Carry the magnet by which a sensor chip reads the steering angle of a cart's drive. The magnet must turn with the steel steering shaft and keep its angle to it.

- The shaft's end face has a Ø16 bore, 48 mm deep. The face's outer edge is chamfered to Ø28, and a locknut must pass over this part.
- A Ø2 spring pin, 8 mm long, stands 2 mm out of the end face, 10.5 mm from the axis. It marks the angle, and its hole is 7 mm deep.
- The magnet is a sharp-cornered block, 6 × 6 × 3 mm, magnetised across its width and glued in. Its sides lie square to the line from axis to pin.
- The sensor's board is 5 mm above the shaft's end; the magnet's face should be 3 mm from it.
- No load but its own weight; 300 a year.

The material must not draw the magnet's field away from the chip, which rules out ordinary steel. Aluminium does the job and turns easily from bar.

A Ø16.05 plug, 8 mm long, presses into the Ø16 bore and holds by friction. Above it a head 2 mm thick rests on the shaft's end, which sets the magnet's height. At Ø26 the head surrounds the index pin and still lets the locknut pass.

The angle comes from two milled features made to one another. A 6.1 mm square pocket takes the magnet, and a Ø2.1 hole in the head takes the pin. The pocket is 3 mm deep, so the magnet ends flush with the head, 3 mm below the board.

The plug is 6 mm into its bore before the head comes down to the pin's height, and by then it grips too tightly to be turned into line. So the pin goes in last. A Ø2 rod, 20 mm long, stands in the pin's hole and guides the head from the start, while a Ø18 punch presses beside it. With the head home, the rod is drawn and the pin driven in flush.

A cutter can't leave sharp inside corners, and the magnet has sharp edges. Four Ø2.5 reliefs open the pocket's corners for them.

The part in build123d (millimetres):

```python
"""Magnet plug."""

from build123d import *

PRESS = 0.05  # interference of a plug
LEAD = 0.5  # lead-in chamfer
SHAFT_BORE = 16
MAGNET_W, MAGNET_H, PLUG_HEAD_D, PLUG_HEAD, INDEX_PIN_D, INDEX_PIN_R = 6, 3, 26, 2, 2, 10.5  # the pin and the square pocket put straight ahead at mid-scale
POCKET_RELIEF_D, POCKET_RELIEF_PITCH = 2.5, 4.8


def outline(corners, plane=Plane.XY):
    """A sketch through corners (u, v), or (u, v, radius) where the corner is round."""
    with BuildSketch() as sketch:
        with BuildLine():
            Polyline([c[:2] for c in corners], close=True)
        make_face()
        for u, v, radius in (c for c in corners if len(c) > 2):
            fillet(sketch.vertices().sort_by_distance((u, v, 0))[0], radius)
    return plane * sketch.sketch


def half_section(*corners):
    """The half section of a turned piece, through corners (diameter, z), or (diameter, z, chamfer)."""
    flat, points = [Vector(c[0] / 2, c[1]) for c in corners], []
    for k, (corner, here) in enumerate(zip(corners, flat)):
        sides = (flat[k - 1], flat[(k + 1) % len(flat)])
        points += [here + (side - here).normalized() * corner[2] for side in sides] if len(corner) > 2 else [here]
    return outline([(p.X, p.Y) for p in points], Plane.XZ)


def make_plug_blank():
    d = SHAFT_BORE + PRESS
    with BuildPart() as plug:
        revolve(half_section((0, -8), (d, -8, LEAD), (d, 0), (PLUG_HEAD_D, 0), (PLUG_HEAD_D, PLUG_HEAD, 0.3), (0, PLUG_HEAD)), Axis.Z)
    return plug.part


with BuildPart() as plug:
    add(make_plug_blank())
    with BuildSketch(Plane.XY.offset(PLUG_HEAD)):
        Rectangle(MAGNET_W + 0.1, MAGNET_W + 0.1)
        with GridLocations(POCKET_RELIEF_PITCH, POCKET_RELIEF_PITCH, 2, 2):
            Circle(POCKET_RELIEF_D / 2)
    extrude(amount=-MAGNET_H, mode=Mode.SUBTRACT)
    with Locations((INDEX_PIN_R, 0)):
        Hole((INDEX_PIN_D + 0.1) / 2)

result = plug.part
```
